- This wall parts a fan filter unit's pressurised plenum (220 Pa at most) from its electric bay, and carries the bay's equipment.
- Datum: middle of the wall's foot; y rearward, z up, in mm.
- Casing: side walls 573 apart, roof 227.5 above the floor. The bay is 90 deep.
- On the plenum side, the filter's window starts 10 from the wall.
- A cable bridge 64 wide meets that side, its top at z 56.5.
- Power supply's plate: M3 standoffs at y −100/−40, z 106.5/170.5.
- Terminal block: M3 screws at y 150, z 127.5/169.5.
- Pressure sensor: 5.2 port at y −120, z 73.5, opening into the plenum; M3 screws 21 above and below.
- Earth studs, M4: (y 215, z 83.5), (150, 98.5), (120, 98.5), (85, 58.5).
- Two motor leads at y ±18, z 64.5, in grommets for 8 mm holes in 1 mm sheet.
- Yearly need: 600.

The wall has to close a 573 × 227.5 mm section and hold light equipment. The air pushes on it with only 220 Pa × 0.573 m × 0.2275 m = 29 N, so 1 mm sheet will do, and the lead grommets are made for that thickness.

I fold it as a shallow pan from 304 stainless, laser-cut. Its four 16 mm flanges lie flat on roof, floor and sides for spot welding, and they stiffen the edges.

All flanges point into the bay. Turned the other way, the lower one would cover 5 mm of the filter's window, which starts 10 mm from the wall. Each flange stops 2 mm short of the corner, so that neighbouring bends do not meet; the small openings left there are caulked.

The holes suit pressed-in hardware, which leaves no loose nuts in the plenum: 4.2 mm for M3 nuts and standoffs, 4 mm for the earth studs. The sensor's port passes a 5.5 mm hole.

The part in OpenSCAD (millimetres):

```openscad
// Bulkhead, drawn at its place in the casing: the datum, the middle of the wall's foot,
// lies at [-495, 0, 101.5] on the plenum face, and the bay is toward -x.

$fn = 96;

WIDTH = 575;
HEIGHT = 330;
SEAM = 100;
SIDE = WIDTH / 2;
THIN = 1;
MEDIUM = 1.5;
OUTLET_L = 1005;
OUTLET_X = 17.5;
WALL_FLANGE = 16;
PLENUM_L = OUTLET_L + 20;
BAY = OUTLET_X - PLENUM_L / 2 - THIN;  // the bulkhead's face in the electric bay
CLINCH_3 = 4.2;  // shank
SUPPLY_AT = [-70, 240];
PLATE_HOLES = [60, 64];
BLOCK_AT = [150, 250];
SENSOR_AT = [-120, 175];
EAR_PITCH = 42;
EARTH_STUDS = [[215, 185], [150, 200], [120, 200], [85, 160]];
LEAD_Y = 18;
LEAD_Z = 166;
BOTH = [-1, 1];

// Places on the bulkhead, as [y, z]
PLATE_FIXINGS = [for (i = BOTH, j = BOTH) SUPPLY_AT + [i * PLATE_HOLES[0], j * PLATE_HOLES[1]] / 2];
EAR_SCREWS = [for (p = [BLOCK_AT, SENSOR_AT], s = BOTH) p + [0, s * EAR_PITCH / 2]];
GROMMETS = [for (s = BOTH) [s * LEAD_Y, LEAD_Z]];

// A square bend and its leg, about the middle of the outer corner line.
// The leg points to -x; turn swings the outward side from +y about the x axis.
module flange(corner, turn, length, height, t) {
    centre = [-2 * t, 2 * t];
    step = 360 / $fn;
    translate(corner)
        rotate([turn, 0, 0])
            rotate([0, 0, 90])
                linear_extrude(height = length, center = true)
                    polygon(concat(
                        [[-3 * t, 0]],  // laps into the wall
                        [for (a = [-90 : step : 0]) centre + 2 * t * [cos(a), sin(a)]],
                        [[0, height], [-t, height]],
                        [for (a = [0 : -step : -90]) centre + t * [cos(a), sin(a)]],
                        [[-3 * t, t]]
                    ));
}

// What a hole takes out of the sheet at each fastener's place.
module punches(places, d) {
    for (p = places)
        translate([BAY, p[0], p[1]])
            rotate([0, 90, 0])
                cylinder(d = d, h = 10, center = true);
}

// A pan that shuts one end of the plenum
module plenum_wall() {
    x = OUTLET_X - PLENUM_L / 2;
    low = SEAM + MEDIUM;
    high = HEIGHT - THIN;
    side = SIDE - THIN;
    middle = (low + high) / 2;
    wide = 2 * side - 4 * THIN;
    tall = high - low - 4 * THIN;

    translate([x - THIN / 2, 0, middle])
        cube([THIN, wide, tall], center = true);
    for (k = BOTH) {
        flange([x, 0, k < 0 ? low : high], k * 90, wide, WALL_FLANGE, THIN);
        flange([x, k * side, middle], 90 - k * 90, tall, WALL_FLANGE, THIN);
    }
}

module bulkhead() {
    difference() {
        plenum_wall();
        punches(concat(PLATE_FIXINGS, EAR_SCREWS), CLINCH_3);
        punches(EARTH_STUDS, 4);
        punches(GROMMETS, 8);
        punches([SENSOR_AT], 5.5);
    }
}

bulkhead();
```
